Three short outriggers are needed on each roller conveyor, 300 a year, all alike. Each stands out square from the side of an aluminium beam that has lengthwise 8 mm slots at 40 mm spacing, with its axis level with one slot. One outrigger carries the 30 x 30 mm post of a short roller, centred 168 mm from the beam and held from above by a single M6 screw. The roller's belt pulls that post sideways with roughly 120 N, 212 mm above the outrigger's axis. The others each carry a light sensor, 180 mm out, on one M6 screw. Post and sensors must be adjustable along the outrigger.

Adjustment along the piece, and a beam with 8 mm slots to join, both point to the same kind of slotted profile. I use 40 x 40 mm in 6063-T6, sawn to 210 mm. It matches the beam's slot spacing, so standard corner brackets fit between the two.

The post's far face is 183 mm out, and the length leaves 27 mm beyond it for shifting. Slots on all four faces take the post on top and a sensor on whichever face suits.

The belt twists the loaded outrigger with about 25 N m. The profile bears that easily; the joint is the weaker point, and the free side slots let a second bracket be set beside the first. There is nothing to drill. The sawn pieces are short enough to tumble.

The part in build123d (millimetres):

```python
"""Stub beam."""

import math
from build123d import *

X, Y, Z = Vector(1, 0, 0), Vector(0, 1, 0), Vector(0, 0, 1)
AXES = {"X": X, "Y": Y, "Z": Z}
PLANES = {"X": Plane.YZ, "Y": Plane.ZX, "Z": Plane.XY}  # a section's coordinates: (y, z), (z, x), (x, y)
CUT = Mode.SUBTRACT
SLOT_MOUTH, SLOT_LIP, SLOT_WIDTH, CORE_D = 8.2, 2.2, 16.4, 6.8  # slot 8 aluminium profiles
STUB_L = 210


def spread(count, pitch):
    return [(k - (count - 1) / 2) * pitch for k in range(count)]


def extent(span):
    return span[1] - span[0]


def prism(axis, sketch, span, mode=Mode.ADD):
    extrude(PLANES[axis].offset(span[0]) * sketch, amount=abs(extent(span)), dir=AXES[axis] * math.copysign(1, extent(span)), mode=mode)


def rod(axis, d, span, centres=((0, 0),), mode=Mode.ADD):
    with BuildSketch() as face:
        with Locations(*centres):
            Circle(d / 2)
    prism(axis, face.sketch, span, mode)


def shaped(axis, points, span, radius=0, mode=Mode.ADD):
    with BuildSketch() as face:
        Polygon(*points, align=None)
        if radius:
            fillet(face.vertices(), radius)
    prism(axis, face.sketch, span, mode)


def slot_profile(cells, cell):
    """Outline, core holes and hollows of a slotted aluminium profile of so many square cells."""
    depth = 9 if cell == 30 else 12
    half = [(SLOT_MOUTH / 2, 0), (SLOT_MOUTH / 2, SLOT_LIP), (SLOT_WIDTH / 2, SLOT_LIP), (SLOT_WIDTH / 2, depth - 4.3), (3.9, depth)]
    slot = [(-a, d) for a, d in half] + half[::-1]
    outline = []
    for k in range(4):
        along, across = cells[k % 2], cells[1 - k % 2] * cell / 2
        side = [(-along * cell / 2 + 1, -across), *((c + a, d - across) for c in spread(along, cell) for a, d in slot), (along * cell / 2 - 1, -across)]
        outline += [tuple(round(v, 2) for v in tuple(Vector(*p).rotate(Axis.Z, 90 * k))[:2]) for p in side]
    cores = [(u, v) for u in spread(cells[0], cell) for v in spread(cells[1], cell)]
    hollow = [(-8, -17), (8, -17), (8, -9), (13, -4), (13, 4), (8, 9), (8, 17), (-8, 17), (-8, 9), (-13, 4), (-13, -4), (-8, -9)]
    hollows = [[(c + a, b) for a, b in hollow] for c in spread(cells[0] - 1, cell)] + [[(b, c + a) for a, b in hollow] for c in spread(cells[1] - 1, cell)]
    return outline, cores, hollows


def extrusion(axis, cells, cell, span):
    outline, cores, hollows = slot_profile(cells, cell)
    shaped(axis, outline, span)
    rod(axis, CORE_D, span, cores, CUT)
    for hollow in hollows:
        shaped(axis, hollow, span, mode=CUT)


with BuildPart() as beam:
    extrusion("Z", (1, 1), 40, (0, STUB_L))

result = beam.part
```
